Please hold a small camera in the nose of a foam aircraft, looking straight ahead through a window in a removable cover.

Datum: the lens axis at the front of the camera's case, y aft. The case is 14 mm square and 12 mm deep, weighs 4 g, and has an M2 hole in each side, on the axis, at y = 6.5. Its lens is 9.5 mm across and stands 7.2 mm forward. The lead leaves from the back, where the camera must also go in.

A level foam shelf, 17.2 mm wide between foam walls, lies 15.7 mm below the axis and runs from y = -6.5 to beyond the case. Your part stands on it. Inside the cover you have 9.5 mm to each side of the axis, widening to 14 mm beside the M2 holes, and 9.8 mm above it.

Rough landings shake the nose hard; assume 50 g. The frame shows through the window, so colour matters. It gets sun through that opening. We build 10,000 aircraft a year with one camera each.

The camera's fixed points are its side holes, so the frame is a box around its front with a 2.2 mm hole in each side for the M2 screws. Walls of 1.3 mm, which the draft thins to 1.2 mm around the case, and 0.1 mm of play make it 16.8 mm wide, inside the 17.2 mm between the shelf's foam walls and the 19 mm in the cover. A 9.8 mm hole in front clears the lens.

The same box continues down to the shelf, 24.1 mm tall in all, so no separate bracket is needed. At 50 g the camera pulls with 2 N, 15.7 mm above the bond, and tries to tip the frame forward. A toe 5 mm long and 13 mm wide lengthens the foot from 11.8 to 16.8 mm against that.

ASA moulds in a bright colour that holds in sunlight. The back is open, so the camera slides in and the core pulls out the same way, with half a degree of draft. Two side pins in the injection tool form the screw holes.

CAD program (build123d, mm):

```python
"""Camera frame. A box that is open at the back, about the camera's front, on a foot with a toe."""

from build123d import *

CAMERA_Z = 36.2
CAMERA_W = 14
LENS_D = 9.5
CAMERA_SCREW = 6.5
CAMERA_HOLE_D = 2.2
FRAME_WALL, FRAME_FOOT_Z, FRAME_DEPTH, FRAME_TOE, FRAME_PLAY = 1.3, 20.5, 10.5, 5, 0.1
FRAME_HALF = CAMERA_W / 2 + FRAME_PLAY + FRAME_WALL

foot = FRAME_FOOT_Z - CAMERA_Z
with BuildPart() as frame:
    with BuildSketch(Plane.XZ.offset(-FRAME_DEPTH)):
        with Locations((0, (foot + FRAME_HALF) / 2)):
            RectangleRounded(2 * FRAME_HALF, FRAME_HALF - foot, 1.5)
    extrude(amount=FRAME_DEPTH + FRAME_WALL, taper=0.5)
    with BuildSketch(Plane.XZ.offset(FRAME_WALL)):
        with Locations((0, foot + 0.1 + FRAME_WALL / 2)):
            Rectangle(CAMERA_W - 1, FRAME_WALL)
    extrude(amount=FRAME_TOE, taper=0.5)
    with BuildSketch(Plane.XZ):
        with Locations((0, (foot + FRAME_HALF) / 2)):
            RectangleRounded(CAMERA_W + 2 * FRAME_PLAY, FRAME_HALF - foot - 2 * FRAME_WALL, 0.5)
    extrude(amount=-FRAME_DEPTH - 1, taper=-0.5, mode=Mode.SUBTRACT)
    with Locations(Plane.XZ):
        Cylinder(LENS_D / 2 + 0.15, 4, mode=Mode.SUBTRACT)
    with Locations(Plane((0, CAMERA_SCREW, 0), z_dir=(1, 0, 0))):
        Hole(CAMERA_HOLE_D / 2)

result = frame.part
```
